Tube retention for a push-in port: a 4 mm plastic tube goes in by hand, holds against a pull, and comes out when the fitter presses this part in by 1 mm.

Depths are from the port's end face. The bore is 6.25 mm down to 8 mm. There a step opens to 6.6 mm, and a 12° cone widens to 7.35 mm at 9.9 mm. The bore then narrows to 6.25 mm again and ends at 14 mm, with a 1.5 mm thick O-ring on its floor that must be kept there. The part has to go in through the 6.25 mm mouth and then stay in by itself. A nut with an 11.3 mm bore must pass over whatever stands outside. Line pressure of 10 bar pushes the tube out with 12.6 N, and people will tug it. Oil mist, -40 to 100 °C, 20,000 a year.

To pass a 6.25 mm mouth and catch behind it, the part must spring. I turn it from hard-drawn phosphor bronze and saw three slits 0.6 mm wide across it, which leaves six fingers. The slits are 11.7 mm long, and the fingers taper from 0.85 mm to 0.4 mm thick to spread the bending. Fitting stresses them to an estimated 430 MPa, to be tested.

The heads are 6.85 mm across, so each springs in by 0.3 mm at the mouth. Their backs slope at 12° to match the cone. Teeth on a 3.7 mm circle bite the 4 mm tube, and a pull wedges them tighter until the heads meet the step, at about 0.2 mm of bite.

A 5.5 mm nose ahead of the heads keeps the O-ring in place. Outside, a 10 mm ring stands 1 mm off the port's face. That is the release stroke, and the nut clears the ring. The bore is 4.2 mm with a chamfered mouth.

The part in OpenSCAD (millimetres):

```openscad
// Collet. z runs outward from the tip of the nose, which lies 11 mm below the port's end face until the ring is pressed.

$fn = 96;
eps = 0.01;

EDGE = 0.2;
RING_D = 10;
RING_T = 2;
TUBE_BORE = 4.2;
RING_SINK = 0.85;
STEM_D = 5.9;
STEM_L = 12;
GUIDE_L = 2;
FINGER_D = 5;
FINGER_FLAT = 1.5;
NOSE_D = 5.5;
NOSE_BORE = 4.4;
TOOTH_D = 3.7;
TOOTH_Z = 1.5;
BARB_D = 6.85;
BARB_Z = 2.3;
BARB_L = 0.3;
// six tapered fingers set their teeth in the tube with 16 N
SLITS = 3;
SLIT_W = 0.6;
SLIT_L = 11.7;
// the cone closes the teeth on a pulled tube
CONE = 12;
RAMP = 30;
CONE_SLOPE = tan(CONE);
RAMP_SLOPE = tan(RAMP);

end = STEM_L + RING_T;
back_z = BARB_Z + BARB_L;

// A quarter round, clockwise from the angle start.
function corner(x, y, radius, start, steps = 12) =
    [for (i = [0:steps])
        let (a = start - 90 * i / steps)
        [x + radius * cos(a), y + radius * sin(a)]];

// From the back of the ring down the fingers, over the barbs and along the nose.
collet_outside = [
    [STEM_D / 2, STEM_L],
    [STEM_D / 2, STEM_L - GUIDE_L],
    [FINGER_D / 2, back_z + FINGER_FLAT],
    [FINGER_D / 2, back_z],
    [BARB_D / 2 - BARB_L * CONE_SLOPE, back_z],
    [BARB_D / 2, BARB_Z],
    [NOSE_D / 2, BARB_Z - (BARB_D - NOSE_D) / 2 / RAMP_SLOPE],
    [NOSE_D / 2, 0]
];

// From the teeth's edge along the ramp to the mouth.
collet_inside = [
    [TOOTH_D / 2, TOOTH_Z],
    [TUBE_BORE / 2, TOOTH_Z + (TUBE_BORE - TOOTH_D) / 2 / RAMP_SLOPE],
    [TUBE_BORE / 2, end - RING_SINK],
    [TUBE_BORE / 2 + RING_SINK, end]
];

ring = concat(
    corner(RING_D / 2 - EDGE, end - EDGE, EDGE, 90),
    corner(RING_D / 2 - EDGE, STEM_L + EDGE, EDGE, 0)
);
nose = [[NOSE_BORE / 2, 0], [NOSE_BORE / 2, TOOTH_Z]];

module collet() {
    difference() {
        rotate_extrude()
            polygon(concat(ring, collet_outside, nose, collet_inside));

        // saw cuts leave the fingers, which spring in to pass the throat
        translate([0, 0, -eps])
            linear_extrude(SLIT_L + eps)
                for (n = [0:SLITS - 1])
                    rotate(n * 180 / SLITS)
                        square([SLIT_W, RING_D], center = true);
    }
}

collet();
```
